A steering pinion hangs on the lower end of a vertical motor shaft. A key takes the torque, and the straight teeth give no thrust, but something must stop the pinion sliding off under its own 2 kg and the vehicle's shaking. Design that retainer.

The shaft is 32 in diameter and has an M8 thread in its end, 20 deep. It stops 1 mm short of the pinion's lower face. The pinion's bore has a 1 mm chamfer, and the keyway reaches 19.3 from the axis. The teeth begin at a diameter of 77 and must stay free for the mating gear. The screw is an M8 x 20 cap screw. There is grease and floor dust around it. 24 a year.

A thick washer under the screw does it. Because the shaft ends 1 mm inside the pinion, the washer bears on the pinion and not on the shaft, so the screw holds the pinion up against the motor shaft's shoulder.

The outside diameter is 45. It has to reach past the chamfer, which ends at 34, and past the keyway, whose outer wall lies 19.3 from the axis. It stays well inside the teeth at 77.

It is 6 thick, far stiffer than a standard M8 washer, as it must bridge the open bore between screw head and pinion. The screw then has 13 mm left in the shaft, after the 1 mm gap. The hole is 9, the usual clearance.

It is turned from C45 bar, with 0.5 mm chamfers, and zinc plated.

The model, in OpenSCAD:

```openscad
// Pinion washer.

$fn = 96;

outer = 45;
bore = 9;  // M8, ISO 273 medium
low = 0;
high = 6;
edge = 0.5;

// The (radius, z) section of a round piece.
module sleeve_section(outer, bore, low, high, edge) {
    a = bore / 2;
    b = outer / 2;
    polygon([
        [a + edge, low],
        [b - edge, low],
        [b, low + edge],
        [b, high - edge],
        [b - edge, high],
        [a + edge, high],
        [a, high - edge],
        [a, low + edge]
    ]);
}

rotate_extrude()
    sleeve_section(outer, bore, low, high, edge);
```
